Four small LEDs in a row show a bait boat's battery charge through its deck. This part lets their light out and keeps rain and lake water from the circuit board below. The deck has a recess of 26 x 9 mm with 2 mm corners, about 1.8 mm deep. From the recess's floor a slot of 22 x 5 mm with 1 mm corners, on the same centre, goes down 2 mm into the boat; the board's face lies 4.6 mm below that floor. Sunlight and knocks from tackle reach the outside. One is needed per boat, 4,000 a year.

The piece must be clear, watertight and hard to crack, so it is injection moulded in polycarbonate and bonded in.

It has two steps. The outer plate, 25.8 x 8.8 x 1.4 mm, fills the recess with 0.1 mm of play all round and lies about 0.4 mm below the deck, where sliding tackle is less likely to scrape it. The inner block, 21.8 x 4.8 mm, drops 1.6 mm into the slot. It centres the window while the adhesive sets, and stops 3 mm above the board.

Between the two steps runs a flat shoulder 2 mm wide, which carries the bond all round. The gate is on the inner face near one end, so its mark touches neither the visible face nor the bonded shoulder.

CAD program (build123d, mm):

```python
"""Gauge window."""

import math
from build123d import *

def oblong(x0, x1, y0, y1, r=0):
    return [(x0, y0, r), (x1, y0, r), (x1, y1, r), (x0, y1, r)]


def outline(plan, inset=0, z=0):
    """A plan as a wire of lines and arcs, set in by inset."""
    corners = []
    for k, (x, y, r) in enumerate(plan):
        here = Vector(x, y, z)
        come, go = (here - Vector(*plan[k - 1][:2], z)).normalized(), (Vector(*plan[(k + 1) % len(plan)][:2], z) - here).normalized()
        turn = math.atan2(come.cross(go).Z, come.dot(go))
        inward = Vector(-come.Y - go.Y, come.X + go.X).normalized()
        here += inward * (inset / math.cos(turn / 2))
        radius = max(r - math.copysign(1, turn) * inset, 0.4) if r else 0
        reach, sag = radius * abs(math.tan(turn / 2)), math.copysign(radius / math.cos(turn / 2) - radius, turn)
        corners.append((here - come * reach, here + inward * sag, here + go * reach))
    edges = []
    for (a, m, b), after in zip(corners, corners[1:] + corners[:1]):
        if (a - b).length > 1e-6:
            edges.append(Edge.make_three_point_arc(a, m, b))
        edges.append(Edge.make_line(b, after[0]))
    return Wire(edges)


def slab(plan, z0, z1, draft=0, inset=0):
    """A plan raised from z0 to z1, narrowing towards z1 by the draft."""
    if not draft:
        return Solid.extrude(Face(outline(plan, inset, z0)), (0, 0, z1 - z0))
    return Solid.make_loft([outline(plan, inset, z0), outline(plan, inset + abs(z1 - z0) * math.tan(math.radians(draft)), z1)], ruled=True)


def block(x0, x1, y0, y1, z0, z1, draft=0, r=0):
    return slab(oblong(min(x0, x1), max(x0, x1), min(y0, y1), max(y0, y1), r), z0, z1, draft)


with BuildPart() as window:
    add([block(-12.9, 12.9, -4.4, 4.4, 0, 1.4, 0, 2), block(-10.9, 10.9, -2.4, 2.4, 0, -1.6, 0, 1)])

result = window.part
```
